The battery of a tow tractor comes out through its left side, and this door closes that opening; 150 a year. Datum: the floor under the rear axle, x to the tail, z up, y to the right. The opening runs from x = -760 to -28 and from z = 150 to 440. Nothing closes it at the top: the deck behind it ends at z = 440, and the hood starts at 442. A wheel arch of 252 mm radius about (0, 172) cuts into its rear end. The door's outside lies flush with the chassis at y = -470, and it shuts against a tab at y = -464. It swings out 90° about a vertical pin at (-733, -454), on lugs welded to its back. A flush lock with a 74 x 90 mm body and an 84 x 100 mm flange sits at (-335, 354). An inductive switch at (-232, 379) must sense the shut door across 2 mm. Loads are hand forces and knocks from trolleys.

The tab and the flush outside leave exactly 6 mm, so the door is one flat 6 mm plate. Mild steel S235 takes the knocks, welds to its lugs and is sensed by the inductive switch without a separate target. It is laser-cut.

The gaps are 5 mm at the hinge, 2 mm at the rear and 3 mm at the foot. The rear end follows the wheel arch and runs out in a strip about 18 mm high.

The lock's window is 74.4 x 90.4 mm, which the flange covers by about 5 mm all round.

The outer top, front and foot edges have a 2 mm bevel. At the front it matters: it cuts the corner's sweep about the pin from 27.2 to 26.1 mm, which leaves about 1 mm to the chassis, whose edge is 27 mm from the pin. The back, the arch and the rear end are broken by 0.5 mm for the hands. The outer edge of the rear end is only about 18 mm long, but it is the free tip of the open door, and without the break it would stay as sharp as the laser leaves it.

The part in CadQuery (millimetres):

```python
"""Door, in side view: x and y are the brief's x and z; z = 0 is its back, at the brief's y = -464, and z points outward."""

import math
import cadquery as cq

DECK = 440
ARCH_R, ARCH_Z = 252, 172
DOOR_EDGE = 2
EDGE_BREAK = 0.5  # ground on the back's outline, on the arch and on the rear end, before welding and painting
DOOR_T = 6
DOOR_FRONT = -755
DOOR_END = -30
DOOR_FOOT = 153
LOCK = (-335, 354)
LOCK_SIZE = (84, 100)

# the chassis's side between front and end, with the wheel arch left out
door = (
    cq.Workplane("XY")
    .moveTo(DOOR_FRONT, DOOR_FOOT)
    .lineTo(-ARCH_R, DOOR_FOOT)
    .lineTo(-ARCH_R, ARCH_Z)
    .threePointArc(
        (-ARCH_R * math.sqrt(0.5), ARCH_Z + ARCH_R * math.sqrt(0.5)),
        (DOOR_END, ARCH_Z + math.sqrt(ARCH_R**2 - DOOR_END**2)),
    )
    .lineTo(DOOR_END, DECK)
    .lineTo(DOOR_FRONT, DECK)
    .close()
    .extrude(DOOR_T)
)
door = door.faces(">Z").edges("<X or <Y or >Y").chamfer(DOOR_EDGE)

# all round the back, the arch and the rear end
arch_and_end = door.faces(">Z").edges("not (<X or <Y or >Y)")
door = door.faces("<Z").edges().add(arch_and_end).chamfer(EDGE_BREAK)

lock_window = (
    cq.Workplane("XY", origin=(LOCK[0], LOCK[1], 0))
    .box(LOCK_SIZE[0] - 9.6, LOCK_SIZE[1] - 9.6, DOOR_T, centered=(True, True, False))
    .edges("|Z")
    .fillet(8)
)
door = door.cut(lock_window)

result = door
```
